Please design the upper deck of a small quadcopter. It joins four arms, with bare circuit boards above and the battery below. In mm from the craft's axis, x left, y aft; u runs out along each diagonal, v across.

- Arm roots below: 2.2 screws at u 48.1, v ±18; outer faces at u 50.3.
- Corner frames stand upright past the deck's edge, from u 50.5 outward, within v ±16.
- Phase wires: grommets for 14 x 4.4 slots, long way across, at u 42. One more, along y, at (25, 5).
- 2.2 screws: (±39.8, ±16.5), (±7.5, 46.7), (±7.5, -46.1).
- M3 screws: a 30.5 square, and (0, ±34).
- Side-plate tabs, 3 long, 2 thick, 1.8 high: (±18.5, ±27.4).
- Foam pads, 20 x 20, glued below at (0, ±20.5).
- Battery leads rise near x -22 to -27, y 0; their 16 x 8 plug must pass.
- Upright parts stand at y -51 and 51.6.

Each arm pushes inward with 14 N. We build 3,000 a year.

The deck is mostly a hole pattern under light load: 14 N in its plane at each corner. Phenolic laminate, 2 mm thick, carries that, takes the full 1.8 mm of the tabs and insulates under the bare boards. It is drilled and routed from sheet, so inside corners are round.

The outline is about 103 x 102 mm. Its front edge stops 0.2 mm short of the upright part at y -51. Along each arm root the edge follows the root's face at u 50.3, 0.2 mm short of the corner frame. That would leave only 1 mm outside the root screws' holes, so the edge steps out to u 51.5 there and leaves 2.2 mm.

One window, 43 x 18 mm, passes the battery leads with their plug already soldered on and lets air to the boards. It can't be much wider, as it ends 1.5 mm from the foam pads. The tab slots are 5.4 x 2.2 mm with round ends, so the square tabs enter without filing.

The part in CadQuery (millimetres):

```python
"""Upper deck."""

import math
import cadquery as cq

DIAGONALS = {"front left": -45, "front right": -135, "rear left": 45, "rear right": 135}
PLATE = 2  # all plates
UPPER_Z, LOWER_Z = 10, -44  # heights of the decks' undersides in the craft; this program draws the upper deck from z 0 up
CLEAR_22 = 2.4
CLEAR_3 = 3.2
ROOT_FRONT = 50.3
ROOT_SCREWS = [(48.1, -18), (48.1, 18)]
DECK_LOBE = [(ROOT_FRONT, 16.2), (51.5, 17.4), (51.5, 22)]  # u, v of the upper deck's edge round a root screw
CANOPY_SCREWS = [(x, y) for x in (-39.8, 39.8) for y in (-16.5, 16.5)]
NOSE_Y = -53  # front of the nose plate
BAY_W = 35
SIDE_X = (BAY_W + PLATE) / 2
SIDE_TAB = 3
SIDE_TAB_Y = 27.4
GATE_Y = 51.6
BLOCK_SCREWS = [(x, GATE_Y - 4.9) for x in (-7.5, 7.5)]
STACK = [(x, y) for x in (-15.25, 15.25) for y in (-15.25, 15.25)]  # the 30.5 mm flight controller pattern
POWER_TAB = (-30.2, 13)
SHELF_POSTS = [(0, -34), (0, 34)]
WIRE_U = 42
WIRE_SLOT = (14, 4.4)
GIMBAL_WAYS = {UPPER_Z: (25, 5), LOWER_Z: (23.3, 0)}  # for a gimbal's lead, through each deck


def turned(point, angle):
    (x, y), a = point, math.radians(angle)
    return x * math.cos(a) - y * math.sin(a), x * math.sin(a) + y * math.cos(a)


def on_diagonals(points):
    return [turned(p, a) for a in DIAGONALS.values() for p in points]


# one deck block holds the gate, the other the nose plate
BLOCK_HOLES = BLOCK_SCREWS + [(-x, GATE_Y + NOSE_Y + PLATE - y) for x, y in BLOCK_SCREWS]
UPPER_HOLES = {CLEAR_22: on_diagonals(ROOT_SCREWS) + CANOPY_SCREWS + BLOCK_HOLES, CLEAR_3: STACK + SHELF_POSTS}

lobe = [turned(p, 45) for p in [(u, -v) for u, v in DECK_LOBE[::-1]] + DECK_LOBE[:2]]
quarter = [(49.2, 15), *lobe, (22, -NOSE_Y - PLATE - 0.2)]
half = [(x, -y) for x, y in quarter[::-1]] + [(51.2, 0)] + quarter
points = half + [(-x, y) for x, y in reversed(half)]

outline = (
    cq.Sketch()
    .polygon(points + points[:1])
    .vertices()
    .filter(lambda v: abs(v.Center().y) > 1)
    .fillet(1.5)
    .reset()
    .vertices()
    .filter(lambda v: abs(v.Center().y) < 1e-6)
    .fillet(100)
    .reset()
)

# air for the boards; the main leads pass with their plug on
air = (
    cq.Workplane("XY")
    .box(43, 18, PLATE, centered=(False, True, False))
    .edges("|Z")
    .fillet(4)
    .translate((POWER_TAB[0] - 1, 0, 0))
)

deck = (
    cq.Workplane("XY")
    .placeSketch(outline)
    .extrude(PLATE)
    # phase wires
    .polarArray(WIRE_U, 45, 360, 4)
    .slot2D(*WIRE_SLOT, 90)
    .cutBlind(PLATE)
    .pushPoints([GIMBAL_WAYS[UPPER_Z]])
    .slot2D(*WIRE_SLOT, 90)
    .cutBlind(PLATE)
    # for the tabs of the bay's side plates
    .rarray(2 * SIDE_X, 2 * SIDE_TAB_Y, 2, 2)
    .slot2D(SIDE_TAB + PLATE + 0.4, PLATE + 0.2, 90)
    .cutBlind(PLATE)
    .cut(air)
)

for d, places in UPPER_HOLES.items():
    deck = deck.pushPoints(places).circle(d / 2).cutBlind(PLATE)

result = deck
```
